The bezel is the sloping control face of a vacuum centrifuge, above its mains board; 800 a year. Datum, mm: chamber axis at bench level; x right, y back, z up. Face points (x, v) start at y −188.5, z 250; v climbs backward at 42°.

- Cover, 349 wide: y −140, z 250; cheeks (y, z) (−140, 244) to (−212, 179).
- Front panel: z 161, R900 about y 655.
- Chamber neck: 325 across.
- Overlay: face R1700 across. Pane 82 × 17 × 0.5, view 76 × 11, at (−114, −42).
- Display screws: ±40, ±14 from there, 10.6 deep.
- Keypad centre (104, −38.5): keys 12 × 10 at (−48/−16, −12.8/0/12.8), (16, −12.8); round 14 at (48, 12.8); flat foam seal; board screws (±32, ±19), 10.2 deep.
- Frame screws: (±163, −46/−6), 30 deep.
- Latch tongue 18 × 2 swings through at x −83, y −168.
- Fingers reach under the lid, z 263.

A curved face with twelve screw bosses and ten openings would take many operations in sheet metal. I mould it in one piece, in flame-retardant PC-ABS because mains parts lie below. The wall is 2.5 mm.

The mould opens square to the 42° face, so key holes, display window and bosses all come out along the pull. 

The face is crowned, but the foam seal needs a flat surface. Behind it I therefore add a flat seat of 113 × 43.6 mm, 3.5 mm under the face at its middle. The key openings leave 0.35 mm all round. A recess 0.5 mm deep sets the pane flush, so the overlay lies without a step.

Only 13 mm separates lid and deck. A scoop of 85 mm radius, 16.5 mm deep, gives the fingers 29.5 mm.

The latch slot is 9 mm wide and about 30 mm long on the deck, since the tongue moves forward as it rises.

The model, in build123d:

```python
"""Bezel."""

import functools
import math
from build123d import *

UP = (0, 0, 1)
RIGHT = (1, 0, 0)
FORE = (0, -1, 0)
ON = (Align.CENTER, Align.CENTER, Align.MIN)
CUT, KEEP = Mode.SUBTRACT, Mode.INTERSECT
HALF = 174.5
FRONT = -245
SEAM = -140
DECK = 250
BOW = 900
BELT = 161  # the bezel meets the front panel
CHEEK = [(SEAM, DECK - 6), (-212, 179)]  # the bezel meets the cover's sides
FRAME_Y = -215
FILM = 0.5
SLOPE, CROWN, CREASE_Y, WALL = 42, 1700, -188.5, 2.5
PANEL = Plane((0, CREASE_Y, DECK), RIGHT, (0, -math.sin(math.radians(SLOPE)), math.cos(math.radians(SLOPE))))
SCOOP_R, SCOOP_DEEP, SCOOP_Y = 85, 16.5, -171
KEYS_X, KEY_COLUMN, KEY_ROW, KEY_MID = 104, 32, 12.8, -38.5
KEY = (12, 10)
RUN_KEY = (14, 14)
KEY_SEAT = -3.5
KEY_FLANGE = 1
SWITCH_H = 5
KEY_SPOTS = [((c - 1.5) * KEY_COLUMN, r * KEY_ROW) for c, r in [(0, 1), (0, 0), (0, -1), (1, 1), (1, 0), (1, -1), (2, -1), (3, 1)]]
VIEW_AT, VIEW, PANE_LAP = (-114, -42), (76, 11), 3  # the overlay's adhesive laps the clear pane all round
KEY_PAD = (3 * KEY_COLUMN + 17, 2 * KEY_ROW + 18)
KEY_GAP = 0.7
LCD_Z, TAB_Z = -10.6, -30
KEY_Z = KEY_SEAT - KEY_GAP - KEY_FLANGE
KEY_BOARD_Z = KEY_Z - SWITCH_H
KEY_BOARD_HOLES = [(x * KEY_COLUMN, y * 19) for x in (-1, 1) for y in (-1, 1)]
LCD_HOLES = [(x, y) for x in (-40, 40) for y in (-14, 14)]
TAB_HOLES = [(x, y) for x in (-163, 163) for y in (-46, -6)]
LATCH_X, LATCH_Y = -83, -168
SHELL_R = 163


def spot(x, y, z, way=UP):
    """A place whose z axis points that way."""
    return Plane((x, y, z), z_dir=way).location


def on_crown(x, y):
    """The plane that touches the bezel's face there."""
    return PANEL.location * Pos(0, y, -CROWN) * Rot(0, math.degrees(math.asin(x / CROWN)), 0) * Pos(0, 0, CROWN)


KEYS = on_crown(KEYS_X, KEY_MID)
DISPLAY = on_crown(*VIEW_AT)


def pierce(places, d, reach=5):
    """Holes through the sheet at these places."""
    with Locations(*places):
        Cylinder(d / 2, 2 * reach, mode=CUT)


def prism(outline, reach=400):
    """An outline of (y, z), drawn right across the product."""
    with BuildPart() as solid:
        with BuildSketch(Plane.YZ):
            Polygon(*outline, align=None)
        extrude(amount=reach, both=True)
    return solid.part


XZ = Plane((0, 0, 0), RIGHT, FORE)  # its offsets run to the front


@functools.cache
def bezel_body(wall):
    """The bezel's outside, or with a wall the room in it; both run on behind and below."""
    with BuildPart() as body:
        with BuildSketch(PANEL.offset(-120)):
            Rectangle(2 * (HALF - wall + 0.8), 400)
        extrude(amount=130, taper=0.6)
        with Locations((0, FRONT + BOW, BELT - 10)):
            Cylinder(BOW - wall, DECK - wall - BELT + 10, align=ON, rotation=(0, 0, 90), mode=KEEP)
        with Locations(PANEL.location * Pos(0, 0, -CROWN)):
            Cylinder(CROWN - wall, 400, rotation=(90, 0, 0), mode=KEEP)
        split(bisect_by=XZ.offset(-SEAM - 10 - wall))
        fillet([e for e in body.edges() if abs(e.center().X) > HALF - 10 and e.center().Y < FRAME_Y and abs(e.tangent_at().Z) > 0.9], 7 - wall)
        fillet([e for e in body.edges() if e.center().Z > BELT + 30 and e.center().Y < SEAM], 3.5 - wall)
        with Locations(spot(0, SCOOP_Y + wall, DECK - SCOOP_DEEP + SCOOP_R, FORE)):
            Cylinder(SCOOP_R + wall, 80, align=ON, mode=CUT)
    return body.part


BEZEL_EDGE = [(SEAM, DECK), *CHEEK, (CHEEK[1][0], BELT), (FRONT - 30, BELT)]


def bezel_outside():
    with BuildPart() as outside:
        add(bezel_body(0))
        add(prism([(SEAM, DECK + 9), *BEZEL_EDGE[1:], (FRONT - 30, DECK + 9)]), mode=KEEP)
        add(PANEL.location * pane_film(0.2, 1), mode=CUT)
    return outside.part


def bosses(seat, spots, d, height, pilot):
    """Screw bosses along the bezel's pull that end on the seat's plane."""
    with BuildPart() as posts:
        with Locations(*[Plane((seat * Pos(p)).position, RIGHT, PANEL.z_dir).offset(-1) for p in spots]):
            Cone(d / 2, d / 2 + height / 60, height + 1, align=ON)
            Cone(pilot / 2 + height / 200, pilot / 2 - height / 200, height + 0.3, align=ON, mode=CUT)
        split(bisect_by=Plane(seat))
    return posts.part


def key_outline(size, grow=0, mode=Mode.ADD):
    w, h = (s + 2 * grow for s in size)
    return SlotOverall(w, h, mode=mode) if w > h else Circle(w / 2, mode=mode)


def panel_openings(grow):
    """Key holes and display window, seen along the pull."""
    flat = lambda place: tuple(PANEL.to_local_coords(place.position))[:2]
    with BuildSketch() as openings:
        for p in KEY_SPOTS:
            with Locations(flat(KEYS * Pos(*p, -1))):
                key_outline(RUN_KEY if p == KEY_SPOTS[-1] else KEY, grow)
        with Locations(VIEW_AT):
            RectangleRounded(*VIEW, 2.5)
    return openings.sketch


def pane_film(grow=0, above=0):
    """The clear pane, flush with the crown, or the room for it."""
    with BuildPart() as pane:
        with BuildSketch(), Locations(VIEW_AT):
            RectangleRounded(*[s + 2 * (PANE_LAP + grow) for s in VIEW], 4)
        extrude(amount=12, both=True)
        with Locations((0, 0, -CROWN)):
            Cylinder(CROWN + above, 200, rotation=(90, 0, 0), mode=KEEP)
            Cylinder(CROWN - FILM, 200, rotation=(90, 0, 0), mode=CUT)
    return pane.part


slot = PANEL.to_local_coords(Vector(LATCH_X, LATCH_Y - 2, DECK))
with BuildPart() as bezel:
    add(bezel_outside())
    add(bezel_body(WALL), mode=CUT)
    with Locations(KEYS * Pos(0, 0, KEY_SEAT)):  # flat seat of the keys
        Box(*KEY_PAD, 2, align=ON)
    add(bosses(KEYS * Pos(0, 0, KEY_BOARD_Z), KEY_BOARD_HOLES, 5.8, -KEY_BOARD_Z - 1.8, 2.3))
    add(bosses(DISPLAY * Pos(0, 0, LCD_Z), LCD_HOLES, 5.8, -LCD_Z - 2, 2.3))
    add(bosses(PANEL.location * Pos(0, 0, TAB_Z), TAB_HOLES, 7.8, 20.5, 3.1))
    extrude(PANEL * panel_openings(0.35), amount=-13, mode=CUT)
    with BuildSketch(PANEL):  # slot for the latch tongue
        with Locations((slot.X, slot.Y)):
            SlotOverall(22, 9, rotation=90)
    extrude(amount=-30, mode=CUT)
    pierce([Pos(0, 0, DECK)], 2 * (SHELL_R + 1))

result = bezel.part
```
